At the back of a quadcopter, one piece links the body to a satellite receiver's tray and holds the radio antenna. It often lands first. Volume: 300 a year.

Origin: midway between the two rear posts, on the floor plate; y forward, z up. The posts are 5 mm across, at x ±13.5, and the piece is slid down them.

- Tray: 32 mm wide and 9.5 mm high, from y -15.5 to -38.5. It has M2 threads in both sides at y -19 and -29, z 5. With its module it weighs about 10 g.
- Four 0.8 mm wires run to the tray's front at z 2.5. The floor plate ends 1 to 3 mm behind the posts' centre line, so nothing lies under them from there on.
- Antenna: a 1.5 mm rod lying across at y -9.3, z 7, laid in from above. Its hub is 8 x 4 x 3.6 mm, and its cable comes from the front.
- Another piece lies on top at z 10 and closes the antenna's place with two tongues that reach down to the rod. It uses the posts above that height.

Tail-first landings settle the material. TPU lets the tray swing aside and come back, where a rigid bracket would snap or break the plate. I have it moulded, 10 mm high with 1° of draft.

Two prongs, 3 mm thick at the base, reach 18 mm back on either side of the tray, with 2.2 mm holes for its M2 screws. These holes lie across the mould's draw, so they are drilled after moulding. In front, two eyes 4 mm high go round the posts. Their 4.8 mm bores stretch over the 5 mm posts and grip without a fastener. Moulded TPU varies by about 0.1 mm either way, so a bore drawn at 4.95 mm could come out at 5.05 mm and sit loose; drawn at 4.8 mm, it comes out at 4.9 mm at most and still grips. The gap between them lets the wires and cable through.

The antenna lies in a slot across the top, 1.7 mm wide at the rod and flared upward so that it drops in easily. A seat for the hub, with 0.1 mm play, keeps it centred.

Underneath, a groove 7 mm wide and 3.5 mm deep takes the wires to the tray. Two pockets beside it thin the block, which limits sink marks, though about 5 mm stays solid behind the antenna's slot and may still sink a little.

CAD program (CadQuery, mm):

```python
"""Tail fork. Origin between the rear standoffs, on the bottom plate."""

import math
import cadquery as cq

M2_HOLE = 2.2
POST_X = 13.5
STANDOFF_D = 5
KEY_PLAY = 0.1
EYE_R, EYE_H, EYE_BORE = 3.8, 4, STANDOFF_D - 0.2  # soft eyes, stretched over the lower end of each rear standoff
FORK_H, FORK_HALF, FORK_FRONT, FORK_BACK, FORK_END = 10, 19, -6, -15.5, -33.5  # along y from the rear standoffs
TRAY_HALF = 16
TRAY_SCREWS, TRAY_SCREW_Z = (-19, -29), 5
DIPOLE_Y = -9.3
DIPOLE_Z = 7
DIPOLE_D = 1.5
DIPOLE_HUB = (8, 4, 3.6)
DRAFT = 1
LEAN = math.tan(math.radians(DRAFT))


def eye_tangent(x, y, side):
    """Where a line from (x, y) touches the right eye; side 1 or -1 picks one of the two tangents."""
    dx, dy = x - POST_X, y
    way = math.atan2(dy, dx) + side * math.acos(EYE_R / math.hypot(dx, dy))
    return POST_X + EYE_R * math.cos(way), EYE_R * math.sin(way)


def tail_plan():
    """The tail seen from above: round the two rear standoffs, widening aft. The gap between the eyes leaves them wide necks."""
    outer = eye_tangent(FORK_HALF, FORK_BACK, 1)
    inner = eye_tangent(5, FORK_FRONT, -1)
    return (
        cq.Workplane("XY")
        .moveTo(FORK_HALF, FORK_END)
        .lineTo(FORK_HALF, FORK_BACK)
        .lineTo(*outer)
        .threePointArc((POST_X, EYE_R), inner)
        .lineTo(5, FORK_FRONT)
        .lineTo(-5, FORK_FRONT)
        .lineTo(-inner[0], inner[1])
        .threePointArc((-POST_X, EYE_R), (-outer[0], outer[1]))
        .lineTo(-FORK_HALF, FORK_BACK)
        .lineTo(-FORK_HALF, FORK_END)
        .lineTo(-TRAY_HALF, FORK_END)  # leaves the two prongs
        .lineTo(-TRAY_HALF, FORK_BACK)
        .lineTo(TRAY_HALF, FORK_BACK)
        .lineTo(TRAY_HALF, FORK_END)
        .close()
    )


def dipole_slot():
    """The flared slot for the receiver antenna, seen from the side."""
    r = DIPOLE_D / 2 + 0.1
    floor = DIPOLE_Z - DIPOLE_D / 2
    flare = DIPOLE_Z + DIPOLE_D / 2
    return [
        (DIPOLE_Y + r, floor),
        (DIPOLE_Y + r + 0.1, FORK_H),
        (DIPOLE_Y - r - 1.4, FORK_H),
        (DIPOLE_Y - r, flare),
        (DIPOLE_Y - r, floor),
    ]


def fork_hollows():
    """What opens downward: a groove for the satellite module's wires, and two pockets that thin the block"""
    groove = cq.Workplane("XY").center(0, FORK_BACK / 2).rect(7, 20).extrude(3.5, taper=DRAFT)
    pocket_y = (FORK_FRONT + FORK_BACK) / 2
    outlines = cq.Sketch().push([(10.5, pocket_y), (-10.5, pocket_y)]).rect(10, 5).reset().vertices().fillet(1.5)
    pockets = cq.Workplane("XY").placeSketch(outlines).extrude(3.5, taper=DRAFT)
    return groove.union(pockets)


def flared_pocket(width, length, y, z):
    """A rectangular pocket that widens upward by the draft, with sharp corners."""
    grow = 2 * FORK_H * LEAN
    return (
        cq.Workplane("XY", origin=(0, y, z))
        .rect(width, length)
        .workplane(offset=FORK_H)
        .rect(width + grow, length + grow)
        .loft(ruled=True)
    )


seat = DIPOLE_Z - DIPOLE_HUB[2] / 2
fork = tail_plan().extrude(FORK_H, taper=DRAFT)

side_cuts = (
    cq.Workplane("YZ")
    .polyline([
        (FORK_FRONT - EYE_H * LEAN, EYE_H),
        (2 * EYE_R, EYE_H),
        (2 * EYE_R, FORK_H),
        (FORK_FRONT - FORK_H * LEAN, FORK_H),
    ])
    .close()  # leaves the two eyes
    .polyline(dipole_slot())
    .close()
    .extrude(FORK_HALF, both=True)
)
fork = fork.cut(side_cuts)

hub = flared_pocket(DIPOLE_HUB[0] + 2 * KEY_PLAY, DIPOLE_HUB[1] + 2 * KEY_PLAY, DIPOLE_Y, seat)  # seat of the antenna's hub
cable = flared_pocket(3, -DIPOLE_Y, DIPOLE_Y / 2, seat)  # its cable
fork = fork.cut(hub).cut(cable).cut(fork_hollows())

bores = cq.Workplane("XY").pushPoints([(POST_X, 0), (-POST_X, 0)]).circle(EYE_BORE / 2).extrude(FORK_H)
screws = (
    cq.Workplane("YZ")
    .pushPoints([(y, TRAY_SCREW_Z) for y in TRAY_SCREWS])
    .circle(M2_HOLE / 2)
    .extrude(FORK_HALF + 1, both=True)
)
result = fork.cut(bores).cut(screws)
```
